Each feed motor of a router stands in an octagonal tube, 84 mm across flats with its corners cut back 15 mm and a 2 mm wall, and this part closes the tube's end. A groove of 7 mm radius, centred (±37, ±37) from the motor's axis, runs down the outside of each corner, and the wall follows it inside. The motor, 56.4 mm square, stands 12 mm out of the tube. Four M4 screws at (±19, ±36) from the motor's axis run down the tube into threads 8 mm deep that begin 92 mm below its end, and hold tube and closure together. Each runs through a rib inside the tube, 8.5 mm wide, that ends flush with it. It meets dust, chips and the odd knock; 1,800 a year.

At 1,800 a year a mould pays, and ABS takes workshop knocks. The cap is a shallow octagon, 16 mm high with a 2 mm top. That leaves 14 mm inside, 2 mm clear of the motor.

The screws set the most important detail. If their heads sat on top, they would have to be about 115 mm long. I sink them in wells whose floors are 2 mm above the rim, so an M4 × 100 reaches 100 − 92 − 2 = 6 mm into its thread. The heads also pull directly over the tube's end and don't bend the top. The wells' walls clear the motor by about 2 mm.

Everything draws in one direction: outside, core and wells have 1° of draft, and the mould parts at the rim. The top edge is chamfered 1 mm, except in the corner grooves. The 2 mm top is closed: nothing has to pass through it, and where the motor stands upright chips would drop straight in at any hole.

The corners need more than a plain octagon. The tube's grooves reach in to 52.3 − 7 = 45.3 mm from the axis, and a plain octagon's wall only to 46.8 mm, which would leave a slit about 1.5 mm wide and 8.6 mm long at each corner. So the cap takes the same grooves, at its rim 7 mm in radius outside and 9 mm inside, centred (±37, ±37), and its 2 mm wall stands on the tube's all round. They run up its whole height with the same 1° of draft, and inside they clear the motor's corners by about 3 mm.

The part in build123d (millimetres):

```python
"""Motor cap."""

import math
from build123d import *

LOW = (Align.CENTER, Align.CENTER, Align.MIN)
CLEAR = {3: 3.4, 4: 4.5, 5: 5.5, 6: 6.6, 8: 9}
SINK = {4: (8, 4.4), 5: (9.5, 5.4), 6: (11, 6.4)}  # counterbore: diameter, depth
MOUNT_W, MOUNT_HOLES = 84, 74
TIES = (38, 72)
SLEEVE_CORNER, SLEEVE_GROOVE = 15, 14
MOTOR_CAP_H, MOTOR_CAP_WALL, DRAFT = 16, 2, 1


def octagon(inset=0):
    with BuildSketch() as face:
        Rectangle(MOUNT_W - 2 * inset, MOUNT_W - 2 * inset)
        chamfer(face.vertices(), SLEEVE_CORNER - inset * (2 - math.sqrt(2)))
    return face.sketch


def corner_grooves(wall=0):
    """Cuts the tube's corner grooves, widened by a wall, over the cap's whole height."""
    r = SLEEVE_GROOVE / 2 + wall
    with GridLocations(MOUNT_HOLES, MOUNT_HOLES, 2, 2):
        Cone(r, r + MOTOR_CAP_H * math.tan(math.radians(DRAFT)), MOTOR_CAP_H, align=LOW, mode=Mode.SUBTRACT)


def cap_outside():
    with BuildPart() as outside:
        extrude(octagon(), amount=MOTOR_CAP_H, taper=DRAFT)
        chamfer(outside.edges().group_by(Axis.Z)[-1], 1)
        corner_grooves()
    return outside.part


def cap_room():
    """What the core forms: the inside, less the wells of the tie screws and the walls of the corner grooves."""
    well = SINK[4][0] / 2 + 0.6 * MOTOR_CAP_WALL
    with BuildPart() as room:
        extrude(octagon(MOTOR_CAP_WALL), amount=MOTOR_CAP_H - MOTOR_CAP_WALL, taper=DRAFT)
        fillet(room.edges().group_by(Axis.Z)[-1], MOTOR_CAP_WALL / 4)
        with GridLocations(*TIES, 2, 2):
            Cone(well, well + MOTOR_CAP_H * math.tan(math.radians(DRAFT)), MOTOR_CAP_H, align=LOW, mode=Mode.SUBTRACT)
        corner_grooves(MOTOR_CAP_WALL)
    return room.part


def cap_wells():
    """What the cavity's pins form: the screw wells."""
    r, deep = SINK[4][0] / 2 - 0.2, MOTOR_CAP_H - MOTOR_CAP_WALL
    with BuildPart() as wells:
        with GridLocations(*TIES, 2, 2):
            Cylinder(CLEAR[4] / 2, MOTOR_CAP_H, align=LOW)
            with Locations((0, 0, MOTOR_CAP_WALL)):
                Cone(r, r + deep * math.tan(math.radians(DRAFT)), deep, align=LOW)
    return wells.part


with BuildPart() as cap:
    add(cap_outside())
    add(cap_room(), mode=Mode.SUBTRACT)
    add(cap_wells(), mode=Mode.SUBTRACT)

result = cap.part
```
